An installer's drive pipe turns the switch's operating hub through this crank. The pipe can arrive from any direction, so the crank must be settable round the hub.

- Hub: spigot 35.8 mm across. On it already sits a 90 mm disc with ten 9 mm holes on a 66 mm circle. Two opposite M8 bolts join crank and disc.
- A circlip lies 5.3 mm above that disc.
- The wall behind the switch lies 70 mm from the hub's axis. To one side, along the wall, the sleeve of the charged closing spring comes within 51 mm of the axis and stands 0.5 mm above that disc's outer face.
- Pipe: its eye is 10 mm wide and turns on a 10 mm steel stud, directly on the crank's outer face. The stud's axis must be 70 mm from the hub's, the same as on the panel handle's arm, so that both turn alike.
- The crank swings 55° to each side of square to the pipe.

With the drive jammed, 117 N m reach the hub. At the end of the swing that is 2.9 kN in the pipe. Make 2,000 a year for dry indoor use.

The circlip allows 5 mm of thickness, so the crank is a flat plate, laser-cut from S235, countersunk, and zinc plated once the stud is welded in.

Its round part is 90 mm across, like the disc below, with a 36 mm centre hole. Its 9 mm holes lie on the disc's circle, but there are eight, 45° apart: against the disc's ten they set the crank in steps of 9°. So it stands at most 4.5° off square to a pipe from any direction, and its swing reaches 59.5°. Ten holes would give steps of 36° and up to 18° off square. The swing would then reach 73°, where 117 N m need 5.7 kN in the pipe, and bending out of the plane alone comes to 317 MPa, past yield.

Only one opposite pair lines up at each setting. At the end of the swing the pipe crosses the round part as little as 36 mm from the hub's axis, and would strike a hexagon head 45° or 90° from the arm on that side. So all eight holes are countersunk to 18 mm in the outer face, for M8 x 20 countersunk screws, which the pipe clears. Straight flanks run from the round part to a nose of 11 mm radius round the stud's 10 mm hole, at 70 mm.

The pipe pulls 7.5 mm off the plate's mid-plane, so bending out of the plane governs. At 59.5° 117 N m need 3.3 kN in the pipe, of which 2.84 kN act along the arm. At the edge of the stud's hole the plate is 31 mm wide: 2.84 kN x 7.5 mm / (31 x 5² / 6) = 165 MPa. With direct pull, bending in the plane and twist it comes to about 210 MPa, under the 235 of plain mild steel.

The crank reaches 81 mm from the hub's axis, which is 11 mm into the wall, and it fouls the spring's sleeve by 0.5 mm. So the frame's designer is asked for 20 mm packers under the switch's feet, which leave 9 mm between crank and wall. The sleeve's designer is asked for a flat on its outer side, 1 mm deep over the 35 mm nearest the hub. It leaves 1 mm of the sleeve's 2 mm wall, and 0.5 mm of air under the crank. Without packers and flat the crank can't be set all round.

Nothing may stand out under the arm either: a stud with a 3 mm head there would still strike the sleeve. So the stud's designer is asked for a plain pin that ends flush with the crank's inner face. Its weld fills a chamfer 3 mm deep round the hole in that face, and is ground flush. The pipe's 3.3 kN pull 8.5 mm from the middle of the weld: 28 N m / (π x 10² / 4 x 3) = 119 MPa. With the pull itself it comes to about 125 MPa, under the 136 at which mild steel yields in shear.

The model, in OpenSCAD, shows the crank without its stud and weld:

```openscad
// Operating crank.

$fn = 96;

clear_m8 = 9;  // clearance hole
sink_m8 = 18;  // countersink, so that the pipe clears the screws
hub_spigot = 36;
disc_d = 90;
disc_t = 5;
disc_pcd = 66;
disc_holes = 8;  // against the ten of the disc below: steps of 9 degrees
nose_pin_d = 10;
output_r = 70;
nose_r = 11;
weld_d = 16;  // chamfer for the stud's weld, which is ground flush
eps = 1;

module drill(d) {
    cylinder(d = d, h = disc_t + 2 * eps, center = true);
}

// A 90 degree countersink in the outer face, which looks toward -z.
module sink(d) {
    translate([0, 0, -disc_t / 2 - eps])
        cylinder(d1 = d + 2 * eps, d2 = 0, h = d / 2 + eps);
}

module disc_holes(count) {
    drill(hub_spigot);
    for (k = [0 : count - 1])
        rotate([0, 0, k * 360 / count])
            translate([disc_pcd / 2, 0, 0]) {
                drill(clear_m8);
                sink(sink_m8);
            }
}

module crank_plate(reach) {
    difference() {
        linear_extrude(height = disc_t, center = true)
            hull() {
                circle(d = disc_d, $fn = 192);
                translate([reach, 0])
                    circle(r = nose_r);
            }
        disc_holes(disc_holes);
        translate([reach, 0, 0]) {
            drill(nose_pin_d);
            mirror([0, 0, 1])  // in the inner face
                sink(weld_d);
        }
    }
}

// As long as the panel handle's arm, so that the drive pipe turns both alike.
crank_plate(output_r);
```
